Inside a crane's box boom, a cross plate takes the push of the luffing cylinder. Heights count from the boom's pivot axis, square to the boom. At this place the box is 234 mm wide inside, from 191 mm below to 132 mm above. The cylinder's two lugs, 12 mm thick, are welded to one face, 26.5 mm to each side of the middle, and push along the boom with 88 kN at worst, 120 mm below the axis. On the other face a 6 mm plate, level with that push, carries it into the boom's sides. The 12 mm hoist line passes 98 mm above the axis, and cables run 55 mm to each side of it. Rain and sea water get in. Five a year.

The plate must spread a concentrated push, let the line through and not dam up water.

It is laser-cut from 10 mm S355 and fills the box but for a notch, so it can be welded to back, belly and sides. The lugs' push goes through its thickness into the plate behind, so the diaphragm itself bends little. Its 10 mm give the lugs' fillet welds enough metal.

Line and cables pass through a notch 140 mm wide, open at the top, from 40 mm above the axis. It lies well above the lugs, where the plate has the least to carry.

Water would collect in two places: on the belly, and on top of the plate behind. Two 20 mm drains stand at each level, 85 mm to the sides and clear of the lugs. The lower pair are half holes in the bottom edge.

The model, in FreeCAD:

```python
"""Boom diaphragm."""

import FreeCAD as App
import Part
from FreeCAD import Vector

GAP = 0.1  # fitting play of a seam
BOOM_Y = 120
BOOM_T = 3
BOOM_END = 2650
BOOM_BELLY = -200
BOOM_BACK = (160, 98)
BOOM_LAND = 6
BOOM_SEAM = 780
RAM_HEAD = (690, -120)


def grid(us, vs):
    return [(u, v) for u in us for v in vs]


def both(size):
    return -size, size


BOOM_IN = BOOM_Y - BOOM_T
DIAPHRAGM_T = 10
THRUST_T = 6
DRAIN_D, DRAIN_Y = 20, 85  # in the diaphragm


def back_at(x):
    return BOOM_BACK[0] + (BOOM_BACK[1] - BOOM_BACK[0]) * x / BOOM_END


def diaphragm_top(x):
    """The upper edge of a plate that stands across the boom at x, under its back."""
    return back_at(x + DIAPHRAGM_T) - BOOM_LAND - BOOM_T - GAP


def make_boom_diaphragm():  # what the wet line and the rain bring into the boom drains along belly and thrust plate
    floor, top = BOOM_BELLY + BOOM_LAND + BOOM_T, diaphragm_top(BOOM_SEAM)
    drains = grid(both(DRAIN_Y), (floor, RAM_HEAD[1] + (THRUST_T + DRAIN_D) / 2))
    plate = Part.makeBox(DIAPHRAGM_T, 2 * BOOM_IN, top - floor, Vector(0, -BOOM_IN, floor))
    window = Part.makeBox(DIAPHRAGM_T + 2, 2 * 70, top + 10 - 40, Vector(-1, -70, 40))
    holes = [Part.makeCylinder(DRAIN_D / 2, DIAPHRAGM_T + 2, Vector(-1, y, z), Vector(1, 0, 0))
             for y, z in drains]
    return plate.cut([window] + holes)


result = make_boom_diaphragm()
Part.show(result)
```
